- Keeps dust out of an idle duplex LC port in a rack panel, and comes out with a fingernail.
- Datum: the adapter's front face, midway between its two port axes.
- Ports: 4.69 square with R0.3 corners, 6.25 between centres, floor 12 deep. Latch slots above them are open at the mouth.
- In each port a round holder, 2.9 in diameter, stands on the axis; its open end, 8.95 deep, is what must stay clean.
- The adapter's flange is 14.5 wide, from 4.05 below the axes to 6.95 above, and stands 1.5 proud of the wall behind.
- Adjacent adapters are at 16.6 centres. Nothing may hang more than 9 below the axes.
- It must stay in during shipping and handling, and be reusable.
- 240,000 a year.

What needs protecting is the end of each holder, so the plug has two cups, 10.5 long, that pass 1.55 mm over it. Their 3.1 bores clear the 2.9 holders by 0.1 a side at the mouth.

HDPE suits it: it is springy, slides easily and moulds cheaply in many cavities at 240,000 a year. Each cup is 4.59 square, so it enters freely. Grip comes from side pips that overlap the port by 0.075 a side. A 1.2 slit along the underside lets the cup close a little, so the grip depends less on exact size. About 3 N should draw the plug out; that is to be tested.

The front plate is 1.1 thick and 12 wide. It runs 8.5 below the axes, 4.45 past the flange, where the flange's 1.5 thickness leaves a gap for a nail. The latch slots stay open, so this is a dust shield and not a seal.

The part in CadQuery (millimetres):

```python
"""Dust plug. Two slit cups that close over the sleeve holders and spring their pips against the ports; a stiff lip pulls them out."""

import cadquery as cq

FINE_DRAFT = 0.6
PLAY = 0.1
DUPLEX = 6.25
PORT = 4.69
DUST_W, DUST_T, DUST_L, DUST_BORE, DUST_SLIT, DUST_LIP = 12, 1.1, 10.5, 3.1, 1.2, 8.5
DUST_GRIP, PIP_Y, PIP_L, PIP_W = 0.15, 8, 4, 1.2  # 3 N draw it out


def both_sides(half):
    return [*half, *[(-x, y) for x, y in reversed(half)]]


SIDES = (-1, 1)

cup, pip = PORT - PLAY, (PORT + DUST_GRIP) / 2

# One cup with its pips, bored and slit from the open end
outline = cq.Sketch().rect(cup, cup).vertices().fillet(1.2)
pips = (
    cq.Workplane("XY")
    .polyline(both_sides([(cup / 2 - 0.2, PIP_Y - PIP_L / 2), (pip, PIP_Y - 0.5), (pip, PIP_Y + 0.5), (cup / 2 - 0.2, PIP_Y + PIP_L / 2)]))
    .close()
    .extrude(PIP_W / 2, both=True)
)
open_end = cq.Workplane("XZ", origin=(0, DUST_L, 0))
bore = open_end.circle(DUST_BORE / 2).extrude(DUST_L, taper=FINE_DRAFT)
slit = open_end.center(0, -PORT / 2).rect(DUST_SLIT, PORT).extrude(DUST_L, taper=FINE_DRAFT)
holder = (
    cq.Workplane("ZX")
    .placeSketch(outline)
    .extrude(DUST_L, taper=FINE_DRAFT)
    .union(pips)
    .cut(bore)
    .cut(slit)
)

# The lip closes both cups
lip_h = DUST_LIP + PORT / 2 + 0.5
plug = (
    cq.Workplane("XZ")
    .center(0, lip_h / 2 - DUST_LIP)
    .rect(DUST_W, lip_h)
    .extrude(DUST_T)
    .edges("|Y")
    .fillet(1)
)
for s in SIDES:
    plug = plug.union(holder.translate((s * DUPLEX / 2, 0, 0)))

result = plug
```
